A 77 GHz radar looks sideways out of a boat's metal cover. Its opening needs a pane that lets the radar through and keeps rain and water jets out (IP65). Nobody has to see through it.

Dimensions are from the opening's centre.
- The cover is 2 mm sheet. The opening is 100 x 44 mm with 2 mm corner radii, and the pane seats on the inside.
- Six M4 sealing screws, with an O-ring under each head, pass from outside through cover and pane into a tapped frame behind. They stand at -57, 0 and 57 mm along and 30 mm above and below.
- The frame is 128 x 74 mm, with the same opening.
- The seal is an O-ring of 2 mm cord, 92 mm bore, laid in an oblong between opening and screws.
- Sun, frost and rain. No load but the screws and the jets.
- We build 400 a year.

Metal would block the radar, so the pane is plastic. Acrylic stands sunlight, and an opal grade hides what is behind it. The blank is laser cut from 4 mm sheet to the frame's 128 x 74 mm, with 4 mm corner radii and six 4.5 mm holes.

The O-ring's groove is milled into the face that seats on the cover. Its centre line is 105 x 49 mm with 6 mm corners, which the cord can follow. It is 2.5 mm wide and 1.6 mm deep, so the 2 mm cord is squeezed by 0.4 mm, or 20 percent, when pane and cover touch. The screws then clamp flat faces and do not bend the pane over its seal. Their holes lie outside this ring, and are sealed by the O-rings under the screws' heads.

Between opening and screws, space is tightest at the middle ones. The groove leaves 1.25 mm to the opening's straight edge and 2 mm to the screw hole. At the opening's corners it leaves only 0.6 mm, but the cover still backs the cord all round. The opening must keep its 2 mm radii: a square corner would reach 0.2 mm into the groove. Under the groove 2.4 mm of acrylic remains.

The model, in CadQuery:

```python
"""Side pane."""

import cadquery as cq

SIDE_WINDOW = dict(opening=(100, 44), screws=(57, 30))
WINDOW_MARGIN = 7
PANE_T = 4
PANE_GROOVE = (2.5, 1.6)
PANE_LAND = 2.5
PANE_CORNER = 6
CLEAR = {3: 3.4, 4: 4.5, 5: 5.5, 6: 6.6, 8: 9}


def window_holes(window):
    return [(x * window["screws"][0], y * window["screws"][1]) for x in (-1, 0, 1) for y in (-1, 1)]


def rounded_plate(length, width, thick, radius):
    return (
        cq.Workplane("XY")
        .box(length, width, thick, centered=(True, True, False))
        .edges("|Z")
        .fillet(radius)
    )


def ring_line(window):
    """Length and width of the O-ring's centre line."""
    return [size + 2 * PANE_LAND for size in window["opening"]]


def pane_blank(window):
    length, width = (2 * (half + WINDOW_MARGIN) for half in window["screws"])
    holes = cq.Workplane("XY").pushPoints(window_holes(window)).circle(CLEAR[4] / 2).extrude(PANE_T)
    return rounded_plate(length, width, PANE_T, 4).cut(holes)


window = SIDE_WINDOW

length, width = ring_line(window)
by, depth = PANE_GROOVE
groove = rounded_plate(length + by, width + by, depth, PANE_CORNER + by / 2).cut(
    rounded_plate(length - by, width - by, depth, PANE_CORNER - by / 2)
)

result = pane_blank(window).cut(groove)
```
